A glass-handling head swings 90° to each side about a pin. Two of these parts, one at each end of the fixed barrel round that pin, let the swing be locked. 300 a year.

Datum: swing axis, x toward the head, mm.
- Barrel: 50 square, 72.5 long. A web 20 thick runs back from it.
- The swinging yoke's lugs lie 38 from the barrel's middle; its cross webs pass outside a radius of 90.
- Moving links come as near as 47 behind the axis.
- Locking pin: 20 across, carried by the yoke 60 from the axis. It locks straight ahead and at 90° each way.
- A switch 8 across, on the yoke at (40, 18) when straight, must see steel except near straight ahead.
- Worst torque: 1.7 kN m, shared by both parts.
- Wet sites.

The locking pin feels 1.7 kN m / 0.06 m = 28 kN, so 14 kN reach each plate. In 12 mm S355 that is 14,000 / (20 × 12) = 58 MPa. The plate is laser-cut and lies flush with the barrel's end, just inside the yoke's lug.

It clasps barrel and web in one opening, 50.4 and 20.4 wide and open at the back, so the torque goes in through shape as well as weld.

The outer radius of 82 leaves nearly 12 mm of steel outside the lock holes and 8 mm to the yoke's webs. The back is cut off at 45, clear of the moving links. The three holes are 20.5, drilled to size in line after welding, so one pin passes both plates.

The switch runs at a radius of 44, between the barrel's corner and the lock holes, so it sees steel all the way. A 14 mm window opens within about 9° of straight.

The part in FreeCAD (millimetres):

```python
"""Sector."""

import math
import FreeCAD as App
import Part
from FreeCAD import Vector

SLAB = 12
WELD_GAP = 0.4  # on the opening's widths, where barrel and tongue are welded in
TONGUE_T = 20
SWING = 90
BARREL = 50
LOCK_R = 60
LOCK_HOLE = 20.5
SECTOR_R, SECTOR_BACK = 82, 45  # the sectors clasp the barrel and its web, the tongue
SWING_SWITCH_AT = (40, 18)
SWING_WINDOW = 14


def sin(angle):
    return math.sin(math.radians(angle))


def cos(angle):
    return math.cos(math.radians(angle))


def pierce(shape, points, diameter):
    for x, y in points:
        shape = shape.cut(Part.makeCylinder(diameter / 2, SLAB, Vector(x, y, 0)))
    return shape


sector = Part.makeCylinder(SECTOR_R, SLAB)
sector = sector.cut(Part.makeBox(SECTOR_R, 2 * SECTOR_R, SLAB, Vector(-SECTOR_BACK - SECTOR_R, -SECTOR_R, 0)))

# barrel and tongue lie against the opening's front and one of its sides
barrel = Part.makeBox(BARREL + WELD_GAP, BARREL + WELD_GAP, SLAB, Vector(-BARREL / 2 - WELD_GAP, -BARREL / 2, 0))
tongue = Part.makeBox(SECTOR_R, TONGUE_T + WELD_GAP, SLAB, Vector(-WELD_GAP / 2 - SECTOR_R, -TONGUE_T / 2, 0))
sector = sector.cut(barrel).cut(tongue)

sector = pierce(sector, [(LOCK_R * cos(a), LOCK_R * sin(a)) for a in (-SWING, 0, SWING)], LOCK_HOLE)
sector = pierce(sector, [SWING_SWITCH_AT], SWING_WINDOW)

result = sector.removeSplitter()
Part.show(result)
```
